- Carries three swinging mower blades and blows air over the motor housing above, which sheds 16 W.
- Datum: the underside of the drive hub's flange, z up.
- Hub: 44 mm flange, a centring spigot 16 mm across reaching to z = −3, and three M4 threads at 16.5 mm radius, at 60°, 180° and 300°.
- Blades: pivots at 70 mm radius, at 0°, 120° and 240°; tips on a 220 mm circle; top faces at z = −4.3. Each hangs on an M4 shouldered screw with 7 mm of thread, driven from below.
- A fixed guard lies at z = 19.5, with screw heads down to z = 17.3.
- 2,200 rpm in either direction; each blade pulls outward with 35 N.
- Wet clippings, small stones.
- 12,000 a year.

One moulding can be both blade carrier and fan. PA6-GF30 takes the knocks, and at this speed the disc's own stress is small.

The plate is 3.5 mm thick, which leaves 0.8 mm above the blades. At 172 mm across it lets the blades reach 24 mm past its edge and fold back under it when they strike something. A rim raised 4 mm stiffens the edge.

Six vanes rise 12 mm and stay 5 mm below the guard's screw heads. They are straight and radial, because the disc runs both ways.

A thread cut in plastic would wear as blades are changed. Each pivot therefore has a 12.6 mm boss with a 5.6 mm hole for a brass insert 8 mm long. The blade's 35 N presses on it with less than 1 MPa on average. The mould parts at the flat underside, and all vanes and bosses draw upward.

The model, in CadQuery:

```python
"""Fan disc. The origin is on its underside."""

import math
import cadquery as cq

DRAFT = math.tan(math.radians(0.7))  # bosses and ribs
BLADES = 3
BLADE_PIVOT_R = 70
DISC_D = 172
DISC_T = 3.5
VANES = 6
VANE_H = 12
DISC_SCREW_R = 16.5
CUTTER_HUB = (44, 8, 23, 22)
INSERT_HOLE = 5.6
INSERT_BOSS = (12.6, 9.5)


def boss(d, tip, root, draft=DRAFT):
    """d across at its tip, and wider by the draft toward its root."""
    h = tip - root
    return cq.Solid.makeCone(d / 2 + draft * h, d / 2, h, cq.Vector(0, 0, root))


def rib(length, t, tip, root, draft=DRAFT):
    """A drafted wall along x, t thick at its tip."""
    g = draft * (tip - root)
    return (
        cq.Workplane("XY", origin=(0, 0, root))
        .rect(length + 2 * g, t + 2 * g)
        .workplane(offset=tip - root)
        .rect(length, t)
        .loft(ruled=True)
        .val()
    )


HUB_PILOT = (16, 3)

r = DISC_D / 2
bore_r = HUB_PILOT[0] / 2 + 0.08
vane_start, vane_end = CUTTER_HUB[0] / 2 + 4, r - 1.8

vane = rib(vane_end - vane_start, 2, DISC_T + VANE_H, DISC_T)
vanes = (
    cq.Workplane("XY")
    .polarArray((vane_start + vane_end) / 2, 30, 360, VANES)
    .eachpoint(lambda loc: vane.moved(loc))
)

insert_boss = boss(*INSERT_BOSS, DISC_T)
bosses = (
    cq.Workplane("XY")
    .polarArray(BLADE_PIVOT_R, 0, 360, BLADES)
    .eachpoint(lambda loc: insert_boss.moved(loc))
)

disc = (
    cq.Workplane("XZ")
    .polyline([
        (bore_r, 0),
        (r, 0),
        (r - 0.2, DISC_T + 4),
        (r - 2.4, DISC_T + 4),
        (r - 2.6, DISC_T),
        (bore_r, DISC_T),
    ])
    .close()
    .revolve(360, (0, 0), (0, 1))
    .union(vanes)
    .union(bosses)
    .copyWorkplane(cq.Workplane("XY", origin=(0, 0, DISC_T + VANE_H)))
    .polarArray(BLADE_PIVOT_R, 0, 360, BLADES)
    .hole(INSERT_HOLE)
    .polarArray(DISC_SCREW_R, 60, 360, 3)
    .hole(4.5)
)

result = disc
```
